Each tray in a server's front needs a mark that a technician can read from the aisle.

- It goes on the outer face of the tray's steel lever, at the hinge end, away from the fingers' grip.
- The flat there is 11.5 mm high, between two bends. It ends 1 mm beyond the pivot axis and runs on for more than 60 mm towards the free end.
- The lever swings beside a fixed part, so nothing may overhang the flat's end.
- Hands brush over it at each drive change. Air reaches 60 °C.
- It is applied by hand, one to a tray, 200,000 a year.

White self-adhesive polyester, 0.1 mm thick, suits the warmth and handling better than paper, and it lies almost flush with the steel.

The label is 13.2 x 10 mm. The height leaves 0.75 mm to each bend, because a label laid by hand can stray by about 0.5 mm. One 11.2 mm high would use nearly all of the flat and leave only 0.15 mm: an edge could then run some 0.35 mm onto the curve and lift. The width keeps it at the hinge end, clear of the grip. As placed on the lever, though, it stops only 0.2 mm short of the flat's end, and the same stray can make it overhang by 0.3 mm. It must be laid 1 mm short of the end instead, which still leaves 0.5 mm after such a stray. The model below doesn't show the label's place on the lever. Its corners have a 0.8 mm radius, because square ones catch on fingers and peel first. The outline is a plain rectangle that a steel-rule die cuts from the roll.

The part in CadQuery (millimetres):

```python
"""Label."""

import cadquery as cq

# 0.75 to each of the lever's bends; must be laid 1 short of the flat's end
LABEL = (13.2, 10)
LABEL_R = 0.8
LABEL_T = 0.1

result = (
    cq.Workplane("XY")
    .rect(*LABEL)
    .extrude(LABEL_T)
    .edges("|Z")
    .fillet(LABEL_R)
)
```
